- Shuts the service window in the steel wall behind a truck's standing platform. Behind it moves the lift linkage; in front of it are the rider's boots.
- Datum: warehouse floor and truck centreline.
- Window: 270 mm wide, from 270 to 660 mm up.
- Wall: flat, 570 mm wide, up to 738 mm. M6 threads at ±262 mm, at heights 108 and 700.
- Below 135 mm, side sills narrow the space to ±280 mm.
- The platform's surface is at 135 mm. It is 11 mm thick and sinks up to 8 mm under the rider, and its rear edge passes 5 mm in front of the wall.
- A cable opening with its rubber edging fills the wall from −148 to −32 mm across, up to 122 mm high. Keep it free.
- It comes off only for servicing. Hands touch its edges then.
- 1,200 a year.

With 5 mm between wall and moving platform, the cover has to be flat and thin. I use 2 mm S235 sheet, laser-cut and powder coated, which leaves 3 mm of gap. It lies against the wall all round the window, so boots press it onto steel, except across the 270 mm opening.

It covers the wall nearly to its full width, 566 mm, and up to 738 mm, so the rider sees one plain surface. Its lower edge lies at 125 mm, just below the platform's surface, so no slot shows. That is also above the cable opening.

Only two tabs, 30 mm wide, reach further down to the lower threads. They stay 3 mm clear of the sills, and the platform hides their screws. The 6.6 mm holes give the M6 screws some play. Cut edges are broken by 0.3 mm for the hands that lift the panel off. That break follows the sheet's faces and doesn't run across its thickness, so square lower outer corners, at ±283 mm, would stay sharp. They have a radius of 3 mm.

CAD program (CadQuery, mm):

```python
"""Tower panel, drawn lying flat: x from the truck's centreline, y up from the warehouse floor, z from the wall toward the rider."""

import cadquery as cq

SILL_TOP = 135
EDGE_BREAK = 0.3
TOWER_STEEL = 738
TOWER_WALL_HALF = 285
TOWER_PANEL_T, TOWER_PANEL_SCREWS = 2, [(x, z) for x in (-262, 262) for z in (108, 700)]


def both_sides(corners):
    """Half an outline, and its mirror image about x = 0."""
    return [*corners, *((-x, y) for x, y in reversed(corners))]


def tower_panel_blank():
    """Its lower screws lie in two tabs, below the platform."""
    tab, foot, low, half = abs(TOWER_PANEL_SCREWS[0][0]), TOWER_PANEL_SCREWS[0][1] - 14, SILL_TOP - 10, TOWER_WALL_HALF - 2
    ledge = SILL_TOP + 3
    corners = [(tab - 15, low), (tab - 15, foot), (tab + 15, foot), (tab + 15, ledge), (half, ledge), (half, TOWER_STEEL)]
    return (
        cq.Workplane("XY")
        .polyline(both_sides(corners))
        .close()
        .extrude(TOWER_PANEL_T)
        .edges("|Z")
        .filter(lambda e: abs(e.Center().y - low) < 0.01)
        .fillet(4)
        .edges("|Z")
        .filter(lambda e: abs(e.Center().y - ledge) < 0.01 and abs(e.Center().x) > half - 0.01)
        .fillet(3)
        .edges("|Z")
        .edges("<Y")
        .fillet(6)
        .edges("|Z")
        .edges(">Y")
        .fillet(14)
    )


blank = tower_panel_blank()
size = EDGE_BREAK

result = (
    blank.faces("|Z")
    .edges()
    .chamfer(size)  # not across the plate, nor round small holes
    .faces(">Z")
    .workplane(origin=(0, 0, 0))
    .pushPoints(TOWER_PANEL_SCREWS)
    .hole(6.6)
)
```
